Swinging carrier for the six moving contact fingers of one breaker pole. It must insulate them, at 600 V, from the drive.

- Datum: pivot axis, carrier upright; y rearward, z up, in mm.
- Pivot: 12 mm pin through a copper hub 49.6 wide and 26 across. Swing 19 degrees.
- Fingers: 8 wide at 8.3 pitch, on an 8 mm pin at y -1.8, z 91. Their front faces lie at y -12.8 and need a rest near z 50.
- Three springs, 16 outside and 10.4 inside, press on those faces at x 0 and ±16.6, z 114. 36 long open, 320 N each shut.
- Drive link: 8 thick, on an 8 mm pin at y -50, z 85. It pushes with 960 N x 114/92 = 1.2 kN.
- Copper foils leave forward between z 22 and 42.
- Room: 74 wide.
- Arcs burn close above; 40 °C indoors.
- 4,500 a year.

Insulation, arc heat and three parallel pins point to a thermoset moulding. BMC fills the thin lugs and spigots, and 4,500 a year carries a compression mould.

An 8 mm plate ahead of the fingers joins two cheeks, which hold the pivot and finger pins at both ends. The cheeks stand 0.2 to 0.5 mm clear of the hub on each side, so they also guide the carrier sideways. The plate ends at z 44, above the foils.

The springs are 36 mm long, but the plate is only 17 mm from the fingers. A well 19 mm deep takes the rest, and a 10 mm spigot in each spring keeps it in place. A ledge at z 50 stops the fingers' tails when the pole is open.

Two 7 mm lugs straddle the link. Their pin bears on them with about 1200/(2 x 6.8 x 8) = 11 MPa. The pin bores run across the mould's pull, so they are machined afterwards.

CAD program (build123d, mm):

```python
"""Contact carrier."""

import math
from build123d import *

DRAFT = 0.5
INSIDE_CORNER = 1.5
CONTACT_PIVOT = (222, 130)
CONTACT_WIPE = 3
CONTACT_PIN = (225, 221)
CONTACTS = 6
CONTACT_PITCH = 8.3
CONTACT_FRONT = 11
TIP_RISE = 23
TAIL = 49
CARRIER_EYE, CARRIER_PLATE, CONTACT_SPRING = (-50, 85), -30, (16, 36)  # from the pivot, with the carrier upright; a spring's diameter and length
CONTACT_HALF = 24.8
CARRIER_CHEEK = 8
PIN = 8
KNURLED = 0.01


def polar(radius, angle, centre=(0, 0)):
    return (centre[0] + radius * math.cos(math.radians(angle)), centre[1] + radius * math.sin(math.radians(angle)))


def heading(start, end):
    return math.degrees(math.atan2(end[1] - start[1], end[0] - start[0]))


def swung(point, angle, centre=(0, 0)):
    """Where a point, given from a centre, lies after a turn about it."""
    return polar(math.hypot(*point), heading((0, 0), point) + angle, centre)


CARRIER_PIN = swung((CONTACT_PIN[0] - CONTACT_PIVOT[0], CONTACT_PIN[1] - CONTACT_PIVOT[1]), CONTACT_WIPE)
CONTACT_SEATS = (CARRIER_PIN[0] - CONTACT_FRONT - CONTACT_SPRING[1], CARRIER_PIN[0] - CONTACT_FRONT)


def rect(a0, a1, b0, b1, radius=0):
    with BuildSketch() as sketch:
        with Locations(((a0 + a1) / 2, (b0 + b1) / 2)):
            if radius:
                RectangleRounded(abs(a1 - a0), abs(b1 - b0), radius)
            else:
                Rectangle(abs(a1 - a0), abs(b1 - b0))
    return sketch.sketch


def pattern(shape, centres):
    with BuildSketch() as sketch:
        with Locations(*centres):
            add(shape)
    return sketch.sketch


def rects(wide, high, centres=((0, 0),), radius=0):
    return pattern(rect(-wide / 2, wide / 2, -high / 2, high / 2, radius), centres)


def discs(diameter, centres=((0, 0),)):
    with BuildSketch() as sketch:
        with Locations(*centres):
            Circle(diameter / 2)
    return sketch.sketch


def pad(sketch, axis, start, end, draft=0, mode=Mode.ADD, rounded=0):
    """Extrudes a sketch along an axis; with draft it narrows toward the end, whose edges may be rounded."""
    plane = {"x": Plane.YZ.offset(start), "y": Plane.XZ.offset(-start), "z": Plane.XY.offset(start)}[axis]
    solid = extrude(sketch, abs(end - start), dir=(0, 0, 1), taper=draft, mode=Mode.PRIVATE)
    if rounded:
        solid = solid.fillet(rounded, solid.edges().group_by(Axis.Z)[-1])
    if (end < start) != (axis == "y"):
        solid = mirror(solid, Plane.XY, mode=Mode.PRIVATE)
    add(plane * solid, mode=mode)


def pocket(sketch, axis, start, end, draft=0, rounded=0):
    pad(sketch, axis, start, end, draft, Mode.SUBTRACT, rounded)


def holes(diameter, centres, axis, start, end):
    pocket(discs(diameter, centres), axis, start, end)


def blend(part, radius, where=None):
    """Rounds the sharp inside corners that a moulding has so far."""
    normals = {}
    for face in part.faces():
        for edge in face.edges():
            normals.setdefault(edge, []).append(face.normal_at(edge @ 0.5))
    creases = {edge: sides[0] - sides[-1] for edge, sides in normals.items()}
    hollows = [edge for edge, crease in creases.items() if crease.length > 0.5 and part.part.is_inside(edge @ 0.5 + crease * 0.05)]
    fillet([edge for edge in hollows if where is None or where(edge)], radius)


def row(middle, span, pitch):
    """As many places at this pitch as fit into the span."""
    count = int(span // pitch) + 1
    return [middle + pitch * (k - (count - 1) / 2) for k in range(count)]


def contact_springs():
    """One behind the tips of each two fingers."""
    return [(u, CARRIER_PIN[1] + TIP_RISE) for u in row(0, (CONTACTS - 1) * CONTACT_PITCH, 2 * CONTACT_PITCH)]


def spring_well():
    return rects(53, 20, [(0, CARRIER_PIN[1] + TIP_RISE)], 9.5)


def carrier_moulding():
    (eye_v, eye_h), (_, pin_h), (seat, ledge), plate = CARRIER_EYE, CARRIER_PIN, CONTACT_SEATS, CARRIER_PLATE
    inside, half, well = CONTACT_HALF + 0.1, CONTACT_HALF + CARRIER_CHEEK, [(0, pin_h + TIP_RISE)]
    with BuildPart() as part:
        pad(rect(-half, half, pin_h - TAIL + 2, pin_h + TIP_RISE + 16, 2), "y", plate, plate - 8, 1)
        pad(rects(7, 22, [(-7.6, eye_h), (7.6, eye_h)]), "y", plate - 8, eye_v - 10, DRAFT)
        pad(rects(61, 28, well, 13), "y", plate - 8, seat - 6, 1)
        blend(part, INSIDE_CORNER)
        for side in (-1, 1):
            pad(rect(side * inside, side * half, -16, pin_h + 14), "y", plate, 13, DRAFT)
        pad(rects(2 * half - 4, 8, [(0, pin_h - TAIL + 8)]), "y", plate, ledge, 1)  # the fingers' tails rest on it
        blend(part, INSIDE_CORNER, lambda edge: abs(edge.center().X) < inside + 1 and edge.center().Y < ledge - 1)
        pocket(spring_well(), "y", plate, seat, 1, INSIDE_CORNER)
        pad(discs(10, contact_springs()), "y", seat, seat + 16, 2)
    return part.part


with BuildPart() as part:
    add(carrier_moulding())
    holes(12 - KNURLED, [(0, 0)], "x", -40, 40)
    holes(PIN - KNURLED, [CARRIER_EYE, CARRIER_PIN], "x", -40, 40)

result = part.part
```
